This is the left half of a drone battery's case, which slides between guides 22.6 mm apart, under a deck 33.1 mm above its rails. Measured back from the front end and up from the underside, it holds three cells 5.8 x 50 x 28 mm, stacked across the case with 0.4 mm tape and at least 1.5 mm free for swelling (6.8 back, 1.2 up), a socket 12 x 4.2 mm at the front (centre 28.9 up) with a 15.2 mm wide flange 1.15 to 2.2 back, and a 1 mm board 19.8 wide standing 59.3 back. The right half meets it at mid-width with two 1.36 mm holes (1.8 back, 5.5 and 21.5 up), an end cap closes the rear 62.3 back, and beneath, a sprung latch 11 mm wide ends 44.5 back and 3.1 below the case, and must not be bent up by more than 2 mm; 60,000 a year.

Users handle the battery and drop it, so the case is PC-ABS, injection moulded, and welded ultrasonically to the right half and the cap. Nobody should open it.

The half is 11.1 mm deep with 1 mm walls. Both halves leave 20.2 mm inside; cells and tape take 3 x 6.2 = 18.6, so 1.6 mm stays free for swelling. The first tape sticks to this half's flat wall. Short ribs hold the cells' ends, and a 1.2 mm rib parts them from the socket.

Pairs of ribs form grooves 1.1 mm wide that hold the board by its edge. Another rib stands behind the socket's flange and takes the push of plugging in. Two 1.3 mm dowels line up the halves for welding. Under the case a rib 1.1 mm deep stops the latch's tip after 2 mm. Everything opens toward the seam or lies on it, so the mould needs no slides.

Flat faces melt together only in patches, so a pointed ridge 0.3 mm high and 0.35 mm wide runs along the middle of the seam edge, and another across the top and bottom of the rear edge, where the cap meets it. The seam's ridge stops 0.3 mm short of the socket's opening, to keep the melt out of it. The rear ones run the way the mould opens, so no ridge calls for a slide. The right half's designer is asked to leave that half's seam flat, and to put the same ridges across its rear edge.

The model, in FreeCAD:

```python
"""Pack left. The seam is at x = 0, y points forward and z up; the front end is at y = 5, the underside at z = 13.5."""

import math
import FreeCAD as App
import Part
from FreeCAD import Vector

WALL = 1.2
THIN = 1.0  # the case's walls and most of its ribs
DRAFT = 0.7
SLOPE = math.tan(math.radians(DRAFT))
PACK_HALF, PACK_Z, PACK_TOP, PACK_BACK, PACK_FRONT = 11.1, 13.5, 46.3, -57.3, 5
PACK_DOWELS, DOWEL_D = [(PACK_FRONT - 1.8, z) for z in (19, 35)], 1.3
GAUGE_Y = -55.3
GAUGE_T = 1
GROOVE_X, GROOVE_Z = 8.9, ((19.8, 24), (36, 44))  # the ribs that hold the gauge board by its edges
CELL = (5.8, 50, 28)
CELL_Y = -26.8
CELL_Z = 28.7
LATCH_HALF = 5.5
LATCH_TIP = -39.5
LATCH_STOP_Z = 12.4
CONTACT_Z = 42.4
CONTACT_HALF = 6
FLANGE_Y = (PACK_FRONT - 2.2, PACK_FRONT - 1.15)
RIDGE_W, RIDGE_H = 0.35, 0.3  # the ridges that melt in the weld
CORNER_R = 1.5


def centred(size, y, z):
    return (y - size[0] / 2, y + size[0] / 2, z - size[1] / 2, z + size[1] / 2)


def wedge(start, end, near, far):
    """A block along x, with the section near at start and far at end; sections are (y0, y1, z0, z1)."""
    if start > end:
        start, end, near, far = end, start, far, near
    block = Part.makeWedge(near[2], start, near[0], far[0], far[2],
                           near[3], end, near[1], far[1], far[3])
    # the wedge's own x, y and z become z, x and y
    block.Placement = App.Placement(Vector(0, 0, 0), App.Rotation(Vector(1, 1, 1), 240))
    return block


def drafted(section, start, end, inset=0):
    """A drafted block: full size at start, narrower toward end."""
    y0, y1, z0, z1 = section
    a, b = inset, inset + SLOPE * abs(end - start)
    return wedge(start, end, (y0 + a, y1 - a, z0 + a, z1 - a), (y0 + b, y1 - b, z0 + b, z1 - b))


def pack_side(start, end, inset=0, slope=SLOPE):
    """The case's side view as a drafted block with round front corners, moved in by inset. It runs past the back end."""
    a, b = inset, inset + slope * abs(end - start)
    back, y = PACK_BACK - 3, PACK_FRONT - CORNER_R
    low, high = PACK_Z + CORNER_R, PACK_TOP - CORNER_R
    body = wedge(start, end, (back, y, PACK_Z + a, PACK_TOP - a), (back, y, PACK_Z + b, PACK_TOP - b))
    pieces = [wedge(start, end, (y, PACK_FRONT - a, low, high), (y, PACK_FRONT - b, low, high))]
    for z, turn in ((low, -1), (high, 1)):
        profile = Part.Face(Part.makePolygon([
            Vector(start, y, z), Vector(start, PACK_FRONT - a, z),
            Vector(end, PACK_FRONT - b, z), Vector(end, y, z), Vector(start, y, z)]))
        pieces.append(profile.revolve(Vector(0, y, z), Vector(turn, 0, 0), 90))
    return body.multiFuse(pieces).removeSplitter()


def pack_half():
    """The right half of the case, without its dowels and ridges"""
    case = pack_side(0, PACK_HALF)
    rim = [e for e in case.Edges if all(abs(v.X - PACK_HALF) < 1e-5 for v in e.Vertexes)]
    case = case.makeChamfer(0.5, rim)
    case = case.cut(pack_side(0, PACK_HALF - THIN, inset=THIN))
    ribs = []
    for s, height, reach in ((1, 20, 4), (-1, 7, 3.3)):  # ribs that keep the cells in place
        ribs.append(drafted(centred((THIN, height), CELL_Y + s * (CELL[1] / 2 + 0.7), CELL_Z), PACK_HALF - 0.5, PACK_HALF - reach))
    ribs.append(drafted(centred((WALL, 5), CELL_Y + CELL[1] / 2 + 0.7, CELL_Z + CELL[2] / 2 - 2.6), PACK_HALF - 0.5, 0))  # parts them from the socket
    for y in (GAUGE_Y - THIN - 0.05, GAUGE_Y + GAUGE_T + 0.05):
        for z0, z1 in GROOVE_Z:
            ribs.append(drafted((y, y + THIN, z0, z1), PACK_HALF - 0.5, GROOVE_X))
    ribs.append(drafted((FLANGE_Y[0] - 1.3, FLANGE_Y[0] - 0.02, CONTACT_Z - 2.5, PACK_TOP - 0.5), PACK_HALF - 0.5, CONTACT_HALF + 0.1))  # backs the socket's flange against the push of plugging in
    ribs.append(drafted((LATCH_TIP - 1.2, LATCH_TIP, LATCH_STOP_Z, PACK_Z + 0.5), 0, LATCH_HALF))  # keeps the latch from being bent too far
    for y, z in PACK_DOWELS:
        ribs.append(drafted((y - 1.7, PACK_FRONT - 0.5, z - 1.7, z + 1.7), PACK_HALF - 0.7, 0))
    case = case.multiFuse(ribs).removeSplitter()
    case = case.cut(drafted((PACK_FRONT - 2, PACK_FRONT + 1, CONTACT_Z - 2.1, CONTACT_Z + 2.1), 0, CONTACT_HALF, inset=-0.07))
    return case.cut(Part.makeBox(PACK_HALF, 5, 60, Vector(0, PACK_BACK - 5, 0)))


# the ridges rise from 0.2 inside the walls to a tip 0.05 wide
tip, foot = (RIDGE_W - RIDGE_H) / 2, (RIDGE_W + 0.2) / 2  # half widths
ridge = pack_side(0.2, -RIDGE_H, inset=THIN / 2 - foot, slope=0.5)
ridge = ridge.cut(pack_side(-RIDGE_H, 0.2, inset=THIN / 2 + tip, slope=0.5))
# the seam's ridge stops short of the cap and the socket
ridge = ridge.cut(Part.makeBox(2, 5.5, 60, Vector(-1, PACK_BACK - 5, 0)))
ridge = ridge.cut(Part.makeBox(2, 3, 5, Vector(-1, PACK_FRONT - 2, CONTACT_Z - 2.5)))
additions = list(ridge.Solids)
for z in (PACK_Z + THIN / 2, PACK_TOP - THIN / 2):  # these meet the cap
    profile = Part.Face(Part.makePolygon([
        Vector(0, PACK_BACK - RIDGE_H, z - tip), Vector(0, PACK_BACK - RIDGE_H, z + tip),
        Vector(0, PACK_BACK + 0.2, z + foot), Vector(0, PACK_BACK + 0.2, z - foot),
        Vector(0, PACK_BACK - RIDGE_H, z - tip)]))
    additions.append(profile.extrude(Vector(PACK_HALF - THIN, 0, 0)))

for y, z in PACK_DOWELS:
    dowel = Part.makeCylinder(DOWEL_D / 2, 2, Vector(0.5, y, z), Vector(-1, 0, 0))
    point = Part.makeCone(DOWEL_D / 2, DOWEL_D / 2 - 0.15, 0.3, Vector(-1.5, y, z), Vector(-1, 0, 0))
    additions.append(dowel.fuse(point))

part = pack_half().multiFuse(additions).removeSplitter()

result = part.mirror(Vector(0, 0, 0), Vector(1, 0, 0))
Part.show(result)
```
